- Carries the main battery switch inside the front of an engine hood. The front panel must come off without disturbing the switch or its cables.
- Switch: a 22 mm threaded neck with a 56 mm nut in front, a 60 mm round body and terminals reaching 80 behind. Two stiff 11 mm cables hang on it.
- Datum: the switch's axis, on the rear face of the hood's front frame.
- The hood's side is 2.5 mm sheet. Its inner face is 142.5 from the axis and can be drilled.
- An equipment rack starts 175 above the axis.
- A hand pushes and turns the switch: allow 100 N along its axis.
- 40 a year; engine bay, with damp air.

The panel can't hold the switch, so I hang it from the hood's side on an angle. One bend in 4 mm S235 makes it: a face plate behind the frame, and a flange that runs 75 back along the hood.

The face has a 22.5 mm hole for the neck. It is 80 high round the switch and widens to 146 at the bend, where the moment is greatest. A 100 N push at 138 mm gives 14 N m there, and 36 MPa in 146 × 4 mm.

Two M8 threads in the flange, 50 and 90 above the axis, take screws from outside the hood, so no nut has to be held behind the cables. The top edge ends 106 above the axis, below the rack. The part is laser-cut, bent, tumbled, tapped and powder coated.

The model, in CadQuery:

```python
"""Isolator bracket. An angle behind the front hoop, so that the panel comes off without the battery cables. Its origin is the isolator."""

import cadquery as cq

HOOD_Y = 385
HOOD_T = 2.5
HOOP_T = 8
ISOLATOR = (240, 185)  # on the hood's front: to the left, up the slope
BRACKET_T, BRACKET_SCREWS = 4, [(235, 68), (275, 68)]  # in the near side of the hood: up the slope, behind it

wall, top = HOOD_Y - HOOD_T - ISOLATOR[0], BRACKET_SCREWS[-1][0] - ISOLATOR[1] + 16

bracket = (
    cq.Workplane("XZ", origin=(0, -40, 0))
    .moveTo(wall, -75)
    .lineTo(wall, -2 * BRACKET_T)
    .tangentArcPoint((-2 * BRACKET_T, 2 * BRACKET_T))
    .lineTo(-40, 0)
    .lineTo(-40, -BRACKET_T)
    .lineTo(wall - 2 * BRACKET_T, -BRACKET_T)
    .tangentArcPoint((BRACKET_T, -BRACKET_T))
    .lineTo(wall - BRACKET_T, -75)
    .close()
    .extrude(-(top + 40))
)

corner = (
    cq.Workplane("XY")
    .polyline([(-40, 40), (40, 40), (wall - 30, top), (-40, top)])
    .close()
    .extrude(-BRACKET_T)
)
hole = cq.Workplane("XY").circle(22.5 / 2).extrude(-BRACKET_T)
screws = (
    cq.Workplane("YZ", origin=(wall, 0, 0))
    .pushPoints([(up - ISOLATOR[1], HOOD_T + HOOP_T - behind) for up, behind in BRACKET_SCREWS])
    .circle(8 / 2)
    .extrude(-BRACKET_T)
)

result = bracket.cut(corner).cut(hole).cut(screws)
```
